Two friction hinges hold the lid of a laboratory instrument at any angle. Between each hinge and the lid goes this part, which must carry the hinge's torque into the lid without letting it bow. We need 1,200 a year, two for each instrument.

Take the hinge's pin as datum, with the lid closed. The lid is 4 mm ABS. Its flat underside lies 12 mm above the pin and runs from 2 to 381 mm ahead of it. The hinge's leaf is 40 mm wide, its top is 3 mm above the pin, and it ends 45 mm ahead. Two M4 screws come up through it, 32 mm ahead of the pin and 11 mm either side of the middle.

The user lifts the lid at its front edge, 421 mm from the pin, against 1.5 N m of friction in each hinge. Optical parts below leave 12.5 mm free under the lid. The lid's outside is painted, so nothing may show there.

The torque enters over a leaf 40 mm wide, where a 4 mm lid alone would bend. The pad fills the 9 mm between leaf and lid. Cemented together they are 13 mm thick, and over the same width (13/4)³ = 34 times as stiff as the lid.

It runs on forward as a rib and ends 310 mm ahead of the pin. The bending moment falls toward the lifted edge, so the rib narrows from 40 to 12 mm. At its end 1.5 x 111/421 = 0.4 N m is left, and half the lid's width can take that alone.

The material is ABS like the lid, so solvent cement joins them and no screw shows outside. The outline is milled from 9 mm sheet, which needs no mould. A laser won't do: it melts and chars ABS this thick, and the fumes contain hydrogen cyanide. Two 5 mm holes are then drilled for M4 inserts, melted in, because the hinge's screws would soon strip a thread in plain ABS.

CAD program (OpenSCAD, mm):

```openscad
// Hinge pad. The origin is on the leaf's top, in the middle of its width,
// 28 mm ahead of the hinge's pin and 3 mm above it; x runs forward, z up to the lid.

$fn = 96;

eps = 0.01;
HINGE_W = 40;
PAD_L = 36;
PAD_T = 9;
RIB_END = 282;
PAD_SCREWS = [for (y = [-11, 11]) [4, y]];
CORNER_R = 3;

// It runs on as a rib, so that the hinge's friction doesn't bow the lid
half = [[-PAD_L / 2, -HINGE_W / 2], [PAD_L / 2, -HINGE_W / 2], [RIB_END, -6]];

module bores(d, places) {
    for (p = places)
        translate([p.x, p.y, -eps])
            cylinder(d = d, h = PAD_T + 2 * eps);
}

module outline() {
    hull() {
        offset(r = CORNER_R)
            offset(delta = -CORNER_R)
                polygon(concat(half, [for (i = [2:-1:0]) [half[i].x, -half[i].y]]));
        // The corners where the rib begins stay sharp
        polygon([[0, 0], half[1], [half[1].x, -half[1].y]]);
    }
}

difference() {
    linear_extrude(height = PAD_T)
        outline();
    bores(5, PAD_SCREWS);
}
```
